When a lifter comes down beside a stack, the outer of its two stowed transport wheels is the first thing to hit. A guard beneath that wheel should take the knock.

- The guard starts from the flat outer face of an upright steel plate. Take its root there as the datum.
- The wheel's centre lies 172 mm out from that face and 145 mm behind the root. Its lowest point is 18 mm above the root's middle, and the guard must not touch it.
- The guard has to reach to within 10 mm of the point under the wheel's centre.
- At the root the plate offers a strip that runs from 30 mm below the middle to 23 mm above it.
- If the lifter lands crooked, half its 120 kg may rest on the guard's far end, 590 N upward.
- It works in the rain; 150 are made a year.

The shortest way from root to wheel centre is a straight line: sqrt(172² + 145²) = 225 mm, at 40° to the square. So the guard is one straight tube on that line, with a mitred root that lies flat on the upright for its weld. A bent or braced guard would gain nothing.

I take 25 x 25 x 2 mm hollow section in S235, sawn to 222 mm along its axis, which ends 3 mm short of that point. The top lies 12.5 mm above the root's middle, 5.5 mm under the tyre.

At the root, 590 N give 590 x 0.222 = 131 N m. The section has about 1,190 mm3, so the stress is 110 MPa, under half the yield. It is coated after welding, and a ribbed 25 x 25 plug then closes the far end, to keep rain out of the bare bore.

The model, in CadQuery:

```python
"""Fender."""

from math import radians, tan
import cadquery as cq

FENDER, FENDER_WALL, FENDER_LENGTH = 25, 2, 222
FENDER_ANGLE = 40


def box_section(w, h, wall, length, plane):
    """EN 10219 hollow section."""
    outer = cq.Workplane(plane).rect(w, h).extrude(length).edges("|X").fillet(2 * wall)
    inner = cq.Workplane(plane).rect(w - 2 * wall, h - 2 * wall).extrude(length).edges("|X").fillet(wall)
    return outer.cut(inner)


tube = box_section(
    FENDER, FENDER, FENDER_WALL, FENDER_LENGTH + FENDER, cq.Plane.named("YZ", origin=(-FENDER, 0, 0))
)

# everything beyond the mitre through the origin
mitre = FENDER * tan(radians(FENDER_ANGLE))
keep = (
    cq.Workplane("XY")
    .polyline([
        (-mitre, -FENDER),
        (FENDER_LENGTH + FENDER, -FENDER),
        (FENDER_LENGTH + FENDER, FENDER),
        (mitre, FENDER),
    ])
    .close()
    .extrude(FENDER, both=True)
)

result = tube.intersect(keep)
```
